A toy robot's arm has a dark core: a link, a wrist and a two-fingered claw, split along its middle plane. Design one half; it must fit a left or a right arm. Datum: shoulder axis and middle plane, x toward the claw.

- The other half has sockets 2.5 mm across and 5.2 deep at (69, 13.2) and (75, −13.4). The two are joined for good.
- Coloured shells clamp the link round the shoulder (radius 17.5) and from x 25 to 49.2, through openings 16.6 wide and 9.1 deep in each half, with 3° sides.
- Their screw columns, up to 8 mm thick, cross at x −11, 11 and 37.
- Behind the shoulder the shells leave a slot 8.15 mm either side of the middle plane, with round ends that reach x −1.35, which the core fills.
- Reach: 95 mm at most.
- A child pushes the tip with 10 N.

200,000 a year.

Link, wrist and both fingers are one ABS moulding, so the arm has no joint where a child would twist it. It parts on the middle plane, and ABS takes solvent cement along that seam.

- **Link:** 16.4 mm wide and 9 deep with 3° sides, so it wedges into the shells' openings with 0.1 mm of play. Holes of 8.3 mm and more pass the screw columns. The rearmost would leave a web of about 0.3 mm, so it opens to the back instead.
- **Shoulder:** a half ring, 16 mm wide over both halves, fills the slot and stands 1.1 mm proud.
- **Claw:** the longer finger reaches 84 mm, and the fingers stand 15 mm apart. Walls are 1.3 mm. With both halves joined, 10 N at the tip gives about 2 MPa at the finger's root and 3 MPa at the link's hole at x 11.
- **Pegs:** one in each finger, 2.3 mm at the tip and 3.5 long, line up the halves while the cement sets. Each peg and its post are one cross of ribs, 0.8 mm thick at the wall and 0.63 at the tip, 4.6 mm wide up to the middle plane and 2.3 mm beyond it. A solid post would be 4.6 mm thick, 3.5 times the wall, and leave a sink mark on the finger's outer face. A round peg on such thin ribs would trap the mould's core. The ribs' ends are round, because square corners would reach 2.47 mm in a 2.5 mm socket.

The part in CadQuery (millimetres):

```python
"""Arm half with pegs."""

from math import radians, tan
import cadquery as cq

RIB = 1.1
DRAFT = 0.7
PLAY = 0.1
NOTCH_DRAFT = 3
WELL = 5.5
BAND_R, BAND_IN, BAND_HALF = 18.6, 16, 8
LINK_HALF, LINK_DEEP, LINK_BACK = 8.2, 9, -15.6
WRIST_R, WRIST_START, WRIST_RIM, WRIST_END = 17.6, 49.4, 52.4, 57.5
UPPER_FINGER = [(52, 7.5), (74.5, 7.5), (78, 12.8), (72.5, 19), (57, 19), (52, 14.5)]
LOWER_FINGER = [(52, -7.5), (52, -14.5), (58, -19.3), (80, -19.3), (85, -12.5), (79.5, -7.5)]
FINGER_DEEP, ARM_WALL = 6.5, 1.3
FINGER_PEGS, PEG_D, PEG_L, PEG_RIB = [(69, 13.2), (75, -13.4)], 2.4, 3.5, 0.8
SHOULDER_SCREWS = [(11, 0), (-11, 0)]
FOREARM_SCREW = (37, 0)


def slope(angle):
    return tan(radians(angle))


def cone(at, d, z0, z1, draft=DRAFT):
    """A round body that is d across at z1 and widens toward z0."""
    high = abs(z1 - z0)
    return cq.Solid.makeCone(
        d / 2 + high * slope(draft), d / 2, high, cq.Vector(*at, z0), cq.Vector(0, 0, z1 - z0)
    )


def drafted(wire, root, tip, draft=DRAFT):
    """Extrudes an outline from the height root to the height tip, toward which it narrows."""
    rim = wire.translate(cq.Vector(0, 0, root))
    narrow = rim.offset2D(-abs(tip - root) * slope(draft), "intersection")[0]
    narrow = narrow.translate(cq.Vector(0, 0, tip - root))
    return cq.Workplane(obj=cq.Solid.makeLoft([rim, narrow], True))


def panel(x0, x1, y0, y1):
    return cq.Wire.makePolygon(
        [cq.Vector(x0, y0), cq.Vector(x1, y0), cq.Vector(x1, y1), cq.Vector(x0, y1)], close=True
    )


def outline(points, r, inset=0):
    wire = cq.Wire.makePolygon([cq.Vector(*point) for point in points], close=True)
    if inset:
        wire = wire.offset2D(-inset, "intersection")[0]
    return wire.fillet2D(r, wire.Vertices())


def rounded_prism(wire, root, tip, edge, draft=DRAFT):
    return drafted(wire, root, tip, draft).faces(">Z").edges().fillet(edge)


def band():
    """The black half ring that shows through the back of the shoulder, with round ends."""
    ring = (
        cq.Workplane("XZ")
        .moveTo(BAND_IN, 0)
        .lineTo(BAND_R, 0)
        .threePointArc((BAND_R - 0.25, BAND_HALF / 2), (BAND_R - 0.8, BAND_HALF))
        .lineTo(BAND_IN + 0.15, BAND_HALF)
        .close()
        .revolve(360, (0, 0), (0, 1))
    )
    x0, x1 = -2 * BAND_R, -1.5 - BAND_HALF
    stadium = (
        cq.Workplane("XZ")
        .center((x0 + x1) / 2, 0)
        .slot2D(x1 - x0 + 2 * BAND_HALF, 2 * BAND_HALF)
        .extrude(BAND_R + 2, both=True)
    )
    return ring.intersect(stadium)


def wrist_dome(inset):
    r, start, rim, end = WRIST_R - inset, WRIST_START + inset, WRIST_RIM - inset / 3, WRIST_END - inset
    return (
        cq.Workplane("XY")
        .moveTo(start, 0)
        .lineTo(start + 0.9, r)
        .lineTo(rim, r)
        .threePointArc((end - (end - rim) / 4.3, r / 2), (end, 0))
        .close()
        .revolve(180, (0, 0), (1, 0))
    )


def arm_body(inset):
    body = wrist_dome(inset)
    for back, deep, half, draft in (
        (-5, LINK_DEEP, LINK_HALF, NOTCH_DRAFT),
        (LINK_BACK, BAND_HALF - 0.5, LINK_HALF - 0.6, DRAFT),
    ):
        link = panel(back + inset, WRIST_START + 3.5, inset - half, half - inset)
        body = body.union(rounded_prism(link, 0, deep - inset, 1.6 - inset, draft))
    for finger in (UPPER_FINGER, LOWER_FINGER):
        body = body.union(rounded_prism(outline(finger, 2 - inset, inset), 0, FINGER_DEEP - inset, 0.5, 1))
    return body


def link_holes():
    """Room for the screw wells of the red shells; the rearmost opens onto the band."""
    notch = drafted(panel(-BAND_IN - 0.9, SHOULDER_SCREWS[1][0], -3.7, 3.7), 0, LINK_DEEP + 0.5, NOTCH_DRAFT)
    return [notch, *(cone(at, WELL + 2 * RIB + 0.6, 0, LINK_DEEP + 0.5) for at in (*SHOULDER_SCREWS, FOREARM_SCREW))]


def arm_half():
    """Link, wrist and both fingers in one, split along the arm's middle."""
    arm = arm_body(0).union(band()).cut(arm_body(ARM_WALL))
    for hole in link_holes():
        arm = arm.cut(hole)
    return arm


def peg_ribs():
    """Each peg and its post, cut down to one cross of ribs that leaves no sink mark on the finger."""
    long, half = PEG_D + 1, PEG_RIB / 2
    ribs = []
    for x, y in FINGER_PEGS:
        post = cone((x, y), PEG_D + 2.2, FINGER_DEEP - 1, 0)
        peg = cq.Workplane(obj=post).union(cone((x, y), PEG_D - PLAY, 0, -PEG_L, 0.55))
        for a, b in ((long, half), (half, long)):
            rib = drafted(panel(x - a, x + a, y - b, y + b), FINGER_DEEP - 1, -PEG_L, 0.55)
            ribs.append(rib.intersect(peg))
    return ribs


result = arm_half()
for rib in peg_ribs():
    result = result.union(rib)
```
